One part is to hold two aerials and the battery leads at the tail of a quadcopter. It must survive crashes and keep metal away from the aerials.

Datum: the lower deck's upper face, midway between two posts; x towards the tail, z up, mm.
- The posts are round, 5 in diameter, at y = ±13, and 21 high up to the upper deck. Both decks end at x = 4.5. The upper one has a notch 17 wide on the centre line.
- The video antenna's socket sits at (10.5, 0, 16.4), leaning back 28°: 6.35 thread, with an 8 mm hexagon behind the panel that must not turn.
- The control aerial is a rod along y at (24, 0, -6). Its hub is 4.4 in diameter and 31 long, with a 5.5 body, 18 long, in the middle. It must not slide.
- Two 5.5 leads, side by side, climb aft at 40°, with their undersides passing through (-3, 0, 21). A tug on them must end here.

No screws, please; 20,000 a year.

Soft TPU gives in a crash and can grip by stretching, so the mount needs no screws. At this volume it is injection-moulded, shaped for two mould halves without slides.

Two sleeves fill the height between the decks. Their bores are 4.7 mm at the waist, 0.3 mm under the posts, and open towards both ends with 0.6° of draft. A lead-in at the foot helps them on.

A 2.2 mm shelf, sloped for the antenna, has a 6.5 mm hole. Two ribs beneath it, 8.2 mm apart, keep the hexagon from turning.

Two arched struts, 2.2 mm thick, reach down to clips. The clips' 4.1 mm bores squeeze the hub, which snaps in from below through a 3.7 mm mouth. The aerial's thicker body lies between them with about 0.6 mm on each side, so it can't slide further.

A tongue 11 mm wide, as wide as both leads, slopes at 40° beneath them. A cable tie round all three takes the tug.

CAD program (OpenSCAD, mm):

```openscad
/* Tail mount. Grips the rear posts; carries the video antenna's socket on a sloping shelf, the dipole on two arched struts and the battery leads on a tongue.
Origin on the lower deck's upper face, midway between the posts. */

$fn = 96;
eps = 0.01;

M3_HEAD_H = 1.65;
PLATE_T = 3;
ARM_T = 7.5;
POST_H = 21;
POST_D = 5;
BOTTOM_Z = M3_HEAD_H;
ARM_Z = BOTTOM_Z + PLATE_T;
MIDDLE_Z = ARM_Z + ARM_T;
DECK_Z = MIDDLE_Z + PLATE_T;
TAIL_POST = [106, 13];
LEAD_IN = 0.3;
BATTERY_LEAD_D = 5.5;
MOUNT_WALL = 2.2;
MOUNT_WAIST = 10;  // the waist is the parting's height on the sleeves
MOUNT_FRONT = -3;
MOUNT_DRAFT = 0.6;
SLEEVE_D = 8;  // at the waist; the soft sleeves stretch over the posts
SLEEVE_BORE = POST_D - 0.3;
STRUT_Y = 8.8;  // a strut's inner face at the waist
STRUT_LEAN = 3;
STRUT_ARCH = [[10, MOUNT_WAIST, 8], [16.5, 3.5, 10]];  // x from the posts, height, radius: the strut's lower edge
STRUT_KNEE = [9.5, 7];  // the back's corner along the shelf and its radius
STRUT_HEEL = [0.5, 3];  // where the back meets the clip
SADDLE_L = 13;
SADDLE_RISE = 40;
MAST_AT = [116.5, 0, 31.6];
MAST_LEAN = 28;
SHELF_END = 7.5;
SMA_HOLE = 6.5;
SMA_KEY_GAP = 8.2;  // two ribs keep the socket's hexagon from turning
SMA_KEY_T = 1.4;
SMA_KEY_L = 8;
DIPOLE_AT = [130, 0, 9.2];
CLIP_D = 8.4;  // the clips squeeze the hub, which goes in from below
CLIP_W = 3.6;
CLIP_BORE = 4.1;
CLIP_MOUTH = 3.7;
CLIP_FLARE = 5;
SMA_NUT_H = 2;

TAIL_MOUNT = [TAIL_POST[0], 0, DECK_Z];
// origin and tilt about y, as they lie in the mount
SHELF = [MAST_AT - TAIL_MOUNT, MAST_LEAN];
TONGUE = [[MOUNT_FRONT, 0, POST_H], -SADDLE_RISE];  // x runs up the leads, to the mount's front edge
CLIP_AT = [DIPOLE_AT[0] - TAIL_MOUNT[0], DIPOLE_AT[2] - TAIL_MOUNT[2]];

// A point of the shelf or the tongue, in the mount's x and z.
function side_point(plane, along, above) = [
    plane[0][0] + along * cos(plane[1]) + above * sin(plane[1]),
    plane[0][2] - along * sin(plane[1]) + above * cos(plane[1])
];

function xy(c) = [c[0], c[1]];
function unit(v) = v / norm(v);

// The points that round corner p, between its neighbours a and b, to radius r.
function corner(a, p, b, r) =
    r == 0 ? [p] :
    let (
        u = unit(a - p),
        v = unit(b - p),
        half = acos(u * v) / 2,
        centre = p + unit(u + v) * r / sin(half),
        start = p + u * r / tan(half) - centre,
        from = atan2(start[1], start[0]),
        turn = sign(u[1] * v[0] - u[0] * v[1]) * (180 - 2 * half),
        steps = ceil($fn * abs(turn) / 360)
    )
    [for (i = [0:steps]) centre + r * [cos(from + turn * i / steps), sin(from + turn * i / steps)]];

// A polygon of corners [x, y, radius].
module outline(corners) {
    n = len(corners);
    polygon([for (i = [0:n - 1])
        each corner(xy(corners[(i + n - 1) % n]), xy(corners[i]), xy(corners[(i + 1) % n]), corners[i][2])]);
}

// Seen from the side: from the sleeve under the shelf, and down in an arch to the clip.
module strut_profile() {
    x = CLIP_AT[0];
    z = CLIP_AT[1];
    ridge = side_point(SHELF, (SHELF[0][2] - POST_H) / sin(MAST_LEAN), 0);
    foot = MOUNT_FRONT - (POST_H - MOUNT_WAIST) * tan(MOUNT_DRAFT);
    outline([
        [foot, MOUNT_WAIST, 0],
        each STRUT_ARCH,
        [x - CLIP_D / 2, z, 0],
        [x + STRUT_HEEL[0], z + STRUT_HEEL[1], 0],
        concat(side_point(SHELF, STRUT_KNEE[0], 0), [STRUT_KNEE[1]]),
        [ridge[0], POST_H, 0],
        [MOUNT_FRONT, POST_H, 0]
    ]);
    ring();
}

module ring() {
    translate(CLIP_AT) circle(d = CLIP_D);
}

module clip_opening() {
    bore = CLIP_BORE / 2;
    throat = CLIP_MOUTH / 2;
    lip = CLIP_FLARE / 2;
    translate(CLIP_AT) {
        circle(bore);
        polygon([
            [-throat, 0], [-throat, -0.8 * bore], [-lip, -CLIP_D / 2], [-lip, -CLIP_D / 2 - eps],
            [lip, -CLIP_D / 2 - eps], [lip, -CLIP_D / 2], [throat, -0.8 * bore], [throat, 0]
        ]);
    }
}

// A side view, extruded evenly to both sides of the middle.
module across(width) {
    rotate([90, 0, 0]) linear_extrude(width, center = true) children();
}

// A side view, extruded between two faces that lean like the struts and lie so far outside their inner faces.
module across_struts(outside) {
    reach = 2 * POST_H;
    half = STRUT_Y + outside;
    lean = reach * tan(STRUT_LEAN);
    intersection() {
        across(2 * reach) children();
        rotate([90, 0, 90])
            linear_extrude(4 * reach, center = true)
                translate([0, MOUNT_WAIST])
                    polygon([[-half - lean, -reach], [half + lean, -reach], [half - lean, reach], [lean - half, reach]]);
    }
}

// A sleeve or its bore: d across at the waist, with draft to both ends, which lie so far beyond the post's.
module waisted(d, draft, beyond = 0) {
    r = d / 2;
    slope = tan(draft);
    rotate_extrude()
        polygon([
            [0, -beyond],
            [r - (MOUNT_WAIST + beyond) * slope, -beyond],
            [r, MOUNT_WAIST],
            [r - (POST_H - MOUNT_WAIST + beyond) * slope, POST_H + beyond],
            [0, POST_H + beyond]
        ]);
}

module at_sleeves() {
    for (side = [-1, 1]) translate([0, side * TAIL_POST[1], 0]) children();
}

under = POST_H - MOUNT_WALL;
far = 2 * POST_H;
key = SMA_KEY_L / 2;
bend = side_point(SHELF, (side_point(SHELF, 0, -MOUNT_WALL)[1] - under) / sin(MAST_LEAN), -MOUNT_WALL);

module hollow() {
    polygon([
        [-far, -POST_H], [far, -POST_H], [far, POST_H],
        side_point(SHELF, SHELF_END, MOUNT_WALL),
        side_point(SHELF, SHELF_END, -MOUNT_WALL),
        bend, [-far, under]
    ]);
}

module tongue() {
    across(2 * BATTERY_LEAD_D)
        polygon([
            side_point(TONGUE, 0, 0),
            side_point(TONGUE, -SADDLE_L, 0),
            side_point(TONGUE, -SADDLE_L - MOUNT_WALL * tan(SADDLE_RISE), -MOUNT_WALL),  // an upright tip, for the gate
            side_point(TONGUE, 0, -MOUNT_WALL)
        ]);
}

module sma_keys() {
    for (side = [-1, 1])
        translate([0, side * (SMA_KEY_GAP + SMA_KEY_T) / 2, 0])
            across(SMA_KEY_T)
                polygon([
                    for (p = [
                        [-key - SMA_NUT_H, -eps], [-key - SMA_NUT_H, 0], [1 - key, SMA_NUT_H],
                        [key, SMA_NUT_H], [key, -eps]
                    ]) side_point(SHELF, p[0], -MOUNT_WALL - p[1])
                ]);
}

difference() {
    union() {
        difference() {
            union() {
                across_struts(MOUNT_WALL) strut_profile();
                across_struts(CLIP_W) ring();
            }
            across_struts(0) hollow();
        }
        at_sleeves() waisted(SLEEVE_D, MOUNT_DRAFT);
        tongue();
        sma_keys();
    }
    at_sleeves() {
        waisted(SLEEVE_BORE, -MOUNT_DRAFT, eps);
        translate([0, 0, -eps])
            cylinder(h = 4 * LEAD_IN + eps, r1 = POST_D / 2 + LEAD_IN + eps / 2, r2 = POST_D / 2 - LEAD_IN);
    }
    translate(SHELF[0])
        rotate([0, MAST_LEAN, 0])
            translate([0, 0, -MOUNT_WALL - eps])
                cylinder(h = MOUNT_WALL + 2 * eps, d = SMA_HOLE);
    across(2 * far) clip_opening();
}
```
